- Job: hold the lower edge of a plastic end cover to a robot's steel base.
- Datum: the base's top face, and the vertical back face of the cover's screw boss.
- The boss is 10 mm in diameter, with its axis 29 mm up. An M4 × 20 screw comes through it from outside, and 16 mm of its length stays in the boss.
- The base may be tapped M4 behind the boss. Its rounded edge cuts across the boss's face plane 21 mm to one side of the screw.
- A knock on the cover may push with 100 N at the screw.
- There is no access to a nut behind the cover.
- Indoor use; 6,000 a year.

With no room to hold a nut, the bracket itself must carry the thread. Only 4 mm of the screw comes out of the boss, so I use 4 mm steel: the screw fills it with nearly six turns of M4.

A simple angle does the job, laser cut and bent once from mild steel, then zinc plated. The upright is 38 mm high, 9 mm above the screw. At 28 mm wide it stays within the base's rounded edge. A 100 N knock gives 2.9 Nm at the bend, about 39 MPa.

The foot runs 27 mm inward, under the cover. Two screws, 14 mm apart, stop it from turning, and their 4.5 mm holes leave a little play to line the thread up with the boss.

CAD program (CadQuery, mm):

```python
"""Fascia bracket."""

import cadquery as cq

CLEARANCE = 25
FASCIA_SCREW_Z = 62
BASE_T = 8
BASE_Z = CLEARANCE + BASE_T
FASCIA_BRACKET_T = 4
CLEAR = {3: 3.4, 4: 4.5, 5: 5.5, 6: 6.6, 8: 9}


def bent(height, length, t, width):
    """A strip folded at right angles, with an inside radius of one thickness."""
    return (
        cq.Workplane("YZ")
        .moveTo(0, height)
        .lineTo(0, 2 * t)
        .tangentArcPoint((2 * t, 0), relative=False)
        .lineTo(length, 0)
        .lineTo(length, t)
        .lineTo(2 * t, t)
        .tangentArcPoint((t, 2 * t), relative=False)
        .lineTo(t, height)
        .close()
        .extrude(width / 2, both=True)
    )


ANGLE_FEET = [(-7, 19), (7, 19)]  # the two screw holes in the foot

FASCIA_ANGLE_H = FASCIA_SCREW_Z + 9 - BASE_Z
FASCIA_HOLES = [(0, FASCIA_SCREW_Z - BASE_Z)]
height = FASCIA_ANGLE_H
width = 28
t = FASCIA_BRACKET_T
holes = FASCIA_HOLES
d = 4

foot_holes = cq.Workplane("XY").pushPoints(ANGLE_FEET).circle(CLEAR[4] / 2).extrude(t)
fascia_holes = cq.Workplane("XZ").pushPoints(holes).circle(d / 2).extrude(-t)

result = bent(height, 27, t, width).cut(foot_holes).cut(fascia_holes)
```
